Inside a small wooden figure, something must hold the two sides of the torso apart at the shoulders. Take the point midway between the shoulder pivots as datum, with x forward and aft and y across.

The side plates have their inner faces at y = ±8.5 and run from x = −9.25 to 9.25. A 3 mm spine plate stands upright across the torso, centred on x = 0. At shoulder height it has a level slot, 2.9 mm high, from its edge at y = 8.5 to its middle. The heads of the shoulder pins stand inward from both side plates at x = 0. They are 4.6 mm across and 0.9 high, and must not be touched.

A child may press a shoulder with 10 N along y. There is no glue, and the part goes in by hand before the sides are closed. Make it for 20,000 figures a year.

A level plate across the torso takes the 10 N along its own plane, so 3 mm plywood is ample. It is cut by laser to 18.5 x 17 mm: as deep as the side plates and as wide as the gap between them.

The spine already has a slot to its middle. I give this plate the matching one, 2.9 mm wide from the edge at y = −8.5 to the centre, and the two slide together as a half lap. Each slot is 0.1 mm under a 3 mm sheet, so the joint grips without glue. The thinnest sheet bought, 2.9 mm, just fills the slots and does not grip. The side plates then keep it from sliding out.

In the middle of both ends is a notch, 5.2 mm wide and 1.2 deep. It clears each pin head by 0.3 mm at the sides and in depth. The slot starts in one of these notches. Beyond its inner end 7.3 mm of wood still joins the two halves.

CAD program (build123d, mm):

```python
"""Chest plate. x and y are as in the brief; z = 0 is the plate's underside, 1.5 mm below the datum."""

from build123d import *

T = 3  # bought at 2.9 to 3.1
SHEET_GRIP = 0.1  # a slot's width is this much under the sheet
TORSO_INNER = 17
TORSO_D = 18.5
PIN_NOTCH_W, PIN_NOTCH_DEPTH = 5.2, 1.2

with BuildPart() as chest:
    with BuildSketch():
        Rectangle(TORSO_D, TORSO_INNER)
        with Locations((0, -TORSO_INNER / 2), (0, TORSO_INNER / 2)):
            Rectangle(PIN_NOTCH_W, 2 * PIN_NOTCH_DEPTH, mode=Mode.SUBTRACT)
        Rectangle(T - SHEET_GRIP, TORSO_INNER / 2, align=(Align.CENTER, Align.MAX), mode=Mode.SUBTRACT)
    extrude(amount=T)

result = chest.part
```
